A lifting cylinder pulls on a fork in a robot's arm. The part wanted joins its eye to the fork and goes in from outside. Depths count inward from the fork's outer face.

- Outer ear: bore 60 mm, from 0 to 52 mm.
- Eye's roller bearing: bore 50 mm, from 67 to 107 mm. Its inner ring has 0.6 mm chamfers and must be held sideways.
- Inner cheek: a machined boss at 107 mm touches the bearing's inner ring; behind it a 50 mm bore runs to 141 mm.
- Outer face: flat over 106 mm, six M8 threads on an 80 mm circle.
- Load: 47 to 65 kN square to the axis at 87 mm depth, in every cycle. The part must not turn or creep out.
- Per year: 300.

I treat the pin as a beam between the middles of ear and cheek, 98 mm apart, with 65 kN acting 37 mm from the cheek's middle. That gives 1.5 kNm, or 122 MPa in a 50 mm section. As the load repeats with every lift, I use quenched and tempered 42CrMo4.

Two diameters do the locating. The front 73 mm is 50 across and runs through the bearing into the cheek. Then it steps up to 60 for the ear. The step traps the bearing's inner ring against the boss with 0.1 mm of play, so no spacer or shim is needed. A 0.5 mm radius eases the corner at the step. A radius of 0.8 mm would be too large for the ring's 0.6 mm chamfer: even with all the play on that side, the edge of the ring's bore lies 0.7 mm from the step, where that radius has already begun. At 0.5 mm the edge stays 0.1 mm clear of the radius even when the ring lies against the step.

A flange 100 across and 10 thick lies on the ear, and six M8 screws stop the pin from turning or creeping. All of it is turned round one axis; only the screw holes are drilled.

The model, in build123d:

```python
"""Crank pin. z = 0 is the ear's outer face and z points outward, so depths in the fork are negative.

EAR_Y and BALANCE_Y place that face and the load's line from the robot's middle plane; only their difference counts here.
"""

import math
from collections import namedtuple
from build123d import *

EAR_Y = 462
SLIP = 0.02
BALANCE_Y = 375
PIN_D = 50
PIN_NECK_D = 60
EYE_BEARING = (80, 40)
TOE_GRIP = 34
PIN_PCD = 80
PIN_SCREWS = 6


def polar(r, degrees):
    return r * math.cos(math.radians(degrees)), r * math.sin(math.radians(degrees))


def ring_of(at, pcd, count, start=0):
    return [at * Pos(*polar(pcd / 2, start + 360 * k / count)) for k in range(count)]


CLEAR = {3: 3.4, 4: 4.5, 5: 5.5, 6: 6.6, 8: 9, 10: 11, 12: 13.5, 16: 17.5}


def outline(points, plane=Plane.XY):
    """A face through corners (u, v) and rounded or chamfered ones (u, v, radius or -chamfer); a list of points is a smooth curve on from the corner before."""
    ends = [Vector(*(p[-1] if isinstance(p, list) else p)[:2]) for p in points]
    stops = []
    for k, (p, here) in enumerate(zip(points, ends)):
        if isinstance(p, tuple) and len(p) == 3:
            a, b = (ends[k - 1] - here).normalized(), (ends[(k + 1) % len(ends)] - here).normalized()
            half = math.acos(a.dot(b)) / 2
            back = p[2] / math.tan(half) if p[2] > 0 else -p[2]
            stops.append([here + a * back, *[here + (a + b).normalized() * (p[2] / math.sin(half) - p[2])] * (p[2] > 0), here + b * back])
        else:
            stops.append([here])
    edges = []
    for k, p in enumerate(points):
        start = stops[k - 1][-1]
        edges.append(Edge.make_spline([start, *(Vector(*q) for q in p)]) if isinstance(p, list) else Edge.make_line(start, stops[k][0]))
        if len(stops[k]) > 1:
            edges.append((Edge.make_three_point_arc if len(stops[k]) == 3 else Edge.make_line)(*stops[k]))
    return plane.location * Face(Wire(edges))


def turn(points, at=Location(), mode=Mode.ADD, degrees=360):
    """Revolves a profile (radius, height) about the z of a place."""
    return revolve(at * outline(points, Plane.XZ), Axis(at.position, Plane(at).z_dir), degrees, mode=mode)


Bore = namedtuple("Bore", "at d depth m thread pitch", defaults=[0, 0, 0])


def machine(seats=(), bores=()):
    """Cuts seats and holes out of the part being built."""
    for s in seats:
        inner = [(s.r0 - 1, s.high), (s.r0, s.high - 1)] if s.lead < 0 else [(s.r0, s.high)]
        outer = [(s.r1, s.lead - 1), (s.r1 + 1 + s.high - s.lead, s.high)] if s.lead > 0 else [(s.r1, s.high)]
        turn([(s.r0, 0), (s.r1, 0), *outer, *inner], s.at, Mode.SUBTRACT)
    drills = []
    for b in bores:
        mouth = [(b.m / 2, 1), (b.m / 2, -b.thread), (b.d / 2, -b.thread)] if b.m else [(b.d / 2, 1)]
        drills.append(turn([(0, 1), *mouth, (b.d / 2, -b.depth), (0, -b.depth - 0.3 * b.d)], b.at, Mode.PRIVATE))
    if drills:
        add(drills, mode=Mode.SUBTRACT)


BEARING_Y = (BALANCE_Y - EYE_BEARING[1] / 2, BALANCE_Y + EYE_BEARING[1] / 2)
PIN_R = (PIN_D - SLIP) / 2
NECK_R, PIN_STEP, PIN_TOE = (PIN_NECK_D - SLIP) / 2, BEARING_Y[1] + 0.1 - EAR_Y, BEARING_Y[0] - TOE_GRIP + 1 - EAR_Y
CRANK_PIN_PROFILE = [(0, PIN_TOE), (PIN_R - 1, PIN_TOE), (PIN_R, PIN_TOE + 2), (PIN_R, PIN_STEP, 0.5), (NECK_R - 1, PIN_STEP), (NECK_R, PIN_STEP + 2), (NECK_R, 0), (50, 0), (50, 9), (49, 10), (0, 10)]
CRANK_PIN_BORES = [Bore(p, CLEAR[8], 11) for p in ring_of(Pos(0, 0, 10), PIN_PCD, PIN_SCREWS)]
profile = CRANK_PIN_PROFILE
seats = ()
bores = CRANK_PIN_BORES

with BuildPart() as piece:
    turn(profile)
    machine(seats, bores)

result = piece.part
```
